Four of these go in each walking machine, 240 a year. It is the motor shaft of a joint drive: it carries the magnet ring, drives the gear's wave generator and is held by a brake. A 6 mm sensor rod must pass right through it without touching.

Positions are from the front bearing's rear face, outward positive:

- wave generator, bore 14 mm: −27.5 to −11 mm, M4 set screw at −23.5
- front bearing, 17 × 26 × 5 mm: −5 to 0
- magnet ring, bore 30 mm, bonded: 4 to 14 mm
- rear bearing, 15 × 24 × 5 mm: 17.5 to 22.5 mm
- brake hub, bore 12 mm with a flat 5 mm from the axis: 26 to 34.5 mm

Torque peaks at 1.5 N m, speed at 3,000 rpm. The gear needs its generator to run true with the bearings within 0.01 mm.

Strength is not the issue: 1.5 N m puts about 3 MPa of shear in the gear end. Running true is. The wave generator's seat and both bearing seats are therefore ground in one setting after turning, with js5 on the bearings.

Diameters step down from a collar beside the magnet ring to both ends, so everything slides on from its own side. The bearings stop against shoulders of 19.4 and 17.4 mm, low enough to touch only their inner rings. That collar, 34 mm across, locates the magnet ring, whose seat is 0.04 mm under size for adhesive.

The 7 mm bore leaves 0.5 mm round the sensor rod. At the brake seat the wall is about 2.5 mm, and 1.5 mm under the flat. 42CrMo4 takes that and grinds well.

Two flats, each 1 mm deep, are milled: one for the set screw, one for the brake hub.

The part in FreeCAD (millimetres):

```python
"""Rotor shaft. z runs outward along its axis; the front bearing's rear face lies at z = 67.5."""

import math
import FreeCAD as App
import Part
from FreeCAD import Vector

CLOSE = 0.01
BOND = 0.04
END_PLATE_TOP = 93
STACK = (71.5, 81.5)
ROTOR_BORE = 30
FRONT_BEARING = (17, 26, 62.5)
REAR_BEARING = (15, 24, 85)
BEARING_T = 5
SHAFT_FROM, SHAFT_END, SHAFT_BORE, WAVE_BORE, WAVE_END, BRAKE_BORE, FLAT, SET_SCREW_Z = 40, 103, 7, 14, 56.5, 12, 1, 44


def block(xs, ys, zs):
    return Part.makeBox(xs[1] - xs[0], ys[1] - ys[0], zs[1] - zs[0], Vector(xs[0], ys[0], zs[0]))


def chamfered(points):
    """The corners (radius, z) of a turned outline; a corner (radius, z, size) is chamfered."""
    out = []
    for before, p, after in zip(points[-1:] + points, points, points[1:] + points[:1]):
        toward = lambda q: tuple(a + (b - a) * p[2] / math.dist(p[:2], q[:2]) for a, b in zip(p[:2], q[:2]))
        out += [toward(before), toward(after)] if len(p) == 3 else [p]
    return out


def half_section(points):
    corners = [Vector(r, 0, z) for r, z in chamfered(points)]
    return Part.Face(Part.makePolygon(corners + corners[:1]))


SHAFT = [(SHAFT_BORE / 2, SHAFT_FROM), (WAVE_BORE / 2 - CLOSE / 2, SHAFT_FROM, 0.4), (WAVE_BORE / 2 - CLOSE / 2, WAVE_END), (FRONT_BEARING[0] / 2, WAVE_END, 0.4), (FRONT_BEARING[0] / 2, FRONT_BEARING[2] + BEARING_T),
         (9.7, FRONT_BEARING[2] + BEARING_T), (9.7, STACK[0] - 2), (17, STACK[0] - 2), (17, STACK[0]), (ROTOR_BORE / 2 - BOND / 2, STACK[0]), (ROTOR_BORE / 2 - BOND / 2, STACK[1], 0.4),
         (8.7, STACK[1]), (8.7, REAR_BEARING[2]), (REAR_BEARING[0] / 2, REAR_BEARING[2]), (REAR_BEARING[0] / 2, END_PLATE_TOP - 1, 0.4), (BRAKE_BORE / 2 - BOND / 2, END_PLATE_TOP - 1),
         (BRAKE_BORE / 2 - BOND / 2, SHAFT_END, 0.3), (SHAFT_BORE / 2, SHAFT_END)]

p = half_section(SHAFT).revolve(Vector(0, 0, 0), Vector(0, 0, 1), 360)
p = p.cut(block((WAVE_BORE / 2 - FLAT, WAVE_BORE), (-8, 8), (SHAFT_FROM, SET_SCREW_Z + 4)))
p = p.cut(block((BRAKE_BORE / 2 - FLAT, BRAKE_BORE), (-8, 8), (END_PLATE_TOP, SHAFT_END)))

result = p.removeSplitter()
Part.show(result)
```
